This nut clamps a pipe end to an acid valve and is undone by hand when the valve comes out of the line. Take the valve's end face as datum. The valve carries a 60 x 3 male thread from there to 13 mm back, on a 56 mm barrel. The pipe end has a collar 55.6 mm across that reaches 6 mm outwards, with a 1 mm chamfer on its outer edge, then a 45 mm tube over which the nut slides. A mounting rail runs 40 mm below the pipe's axis. Pressure pulls on the joint with 940 N at 10 bar and 1,410 N on test, for years at a time. Drips of acid will reach the nut, so it must resist as well as PVDF pipe. Yearly need: 10,000.

PVDF matches the pipe, and moulding suits 10,000 a year. The thread is cut afterwards: a shrinkage anywhere from 2 to 3 per cent moves a 60 mm thread by 0.6 mm.

The outside is 69 mm, which clears the rail by 5.5 mm. Eight flutes, 14 mm wide, give a grip. They are only 0.9 mm deep, because under them the wall at the thread's relief is down to 3.2 mm. The straight pull there is small, 940 / 640 mm² = 1.5 MPa.

Bending where the shoulder joins the wall matters more in a plastic that creeps. The shoulder is therefore 6.5 mm thick at the hole and 5.7 mm where it meets the wall, with a 1.5 mm radius in its root, and the bore narrows to 56.8 mm ahead of it, which thickens the wall. About 10 mm of thread engages. The 45.6 mm hole slides over the tube.

The part in build123d (millimetres):

```python
"""Union nut. Z runs outwards along the pipe from the valve's centre; the valve's end face lies at z = 45."""

import math
from build123d import *

DRAFT_ANGLE = 0.6  # of moulded walls
DRAFT = math.tan(math.radians(DRAFT_ANGLE))
LEAD_IN = 0.5
UNION_D = 60
UNION_PITCH = 3
NUT_D, NUT_FROM, NUT_RIM, NUT_TO, NUT_HOLE, NUT_CHAMFER = 69, 29, 55.5, 57.5, 45.6, 0.8
NUT_RELIEF, NUT_RELIEF_TO, NUT_ROOT = 42.5, 46, 1.5  # the relief stands back from the shoulder, whose root is rounded
NUT_MINOR = UNION_D - 1.083 * UNION_PITCH
FLUTES, FLUTE_W, FLUTE_DEPTH, FLUTE_FROM = 8, 14, 0.9, 36
SOCKET_COLLAR_TO = 51


def half_section(points, plane=Plane.XZ):
    """A polygon to revolve: (r, z) about Z, or (x, r) about X on Plane.XY."""
    with BuildSketch(plane) as section:
        Polygon(*points, align=None)
    return section.sketch


def nut_outside():
    r = NUT_D / 2
    rim = r - (NUT_RIM - NUT_FROM) * DRAFT
    with BuildPart() as nut:
        revolve(half_section([(0, NUT_FROM), (r, NUT_FROM), (rim, NUT_RIM), (NUT_HOLE / 2 + 2, NUT_TO), (0, NUT_TO)]), Axis.Z)
        fillet(nut.edges().filter_by(GeomType.CIRCLE).sort_by(Axis.Z)[1], 1.5)
        # Grip flutes
        with BuildPart(mode=Mode.SUBTRACT):
            with BuildSketch(Plane.XY.offset(NUT_TO)):
                with PolarLocations(r, FLUTES):
                    Rectangle(6, FLUTE_W)
            extrude(amount=FLUTE_FROM - NUT_TO, taper=1)
            revolve(half_section([(0, NUT_FROM), (r - FLUTE_DEPTH, NUT_FROM), (rim - FLUTE_DEPTH, NUT_RIM - 1.5), (rim - FLUTE_DEPTH - 2, NUT_TO), (0, NUT_TO)]), Axis.Z, mode=Mode.SUBTRACT)
        revolve(half_section([(0, NUT_FROM), (NUT_HOLE / 2 + 0.1, NUT_FROM), (NUT_HOLE / 2 + 0.1, SOCKET_COLLAR_TO), (NUT_HOLE / 2, NUT_TO), (0, NUT_TO)]), Axis.Z, mode=Mode.SUBTRACT)
    return nut.part


def nut_room(points):
    """Section of the nut's inside, through points (r, z) from its mouth to its shoulder, whose root is rounded."""
    with BuildSketch(Plane.XZ) as room:
        Polygon((0, NUT_FROM), *points, (0, SOCKET_COLLAR_TO), align=None)
        fillet(room.vertices().sort_by_distance((*points[-1], 0))[0], NUT_ROOT)
    return room.sketch


r, thread, relief, minor = NUT_D / 2, UNION_D / 2, UNION_D / 2 + 0.2, NUT_MINOR / 2
with BuildPart() as nut:
    add(nut_outside())
    revolve(nut_room([(thread + LEAD_IN, NUT_FROM), (thread, NUT_FROM + LEAD_IN), (thread, NUT_RELIEF), (relief, NUT_RELIEF), (relief, NUT_RELIEF_TO),
                      (minor, NUT_RELIEF_TO + relief - minor), (minor, SOCKET_COLLAR_TO)]), Axis.Z, mode=Mode.SUBTRACT)
    revolve(half_section([(r - NUT_CHAMFER, NUT_FROM), (r + 1, NUT_FROM), (r + 1, NUT_FROM + NUT_CHAMFER + 1)]), Axis.Z, mode=Mode.SUBTRACT)

result = nut.part
```
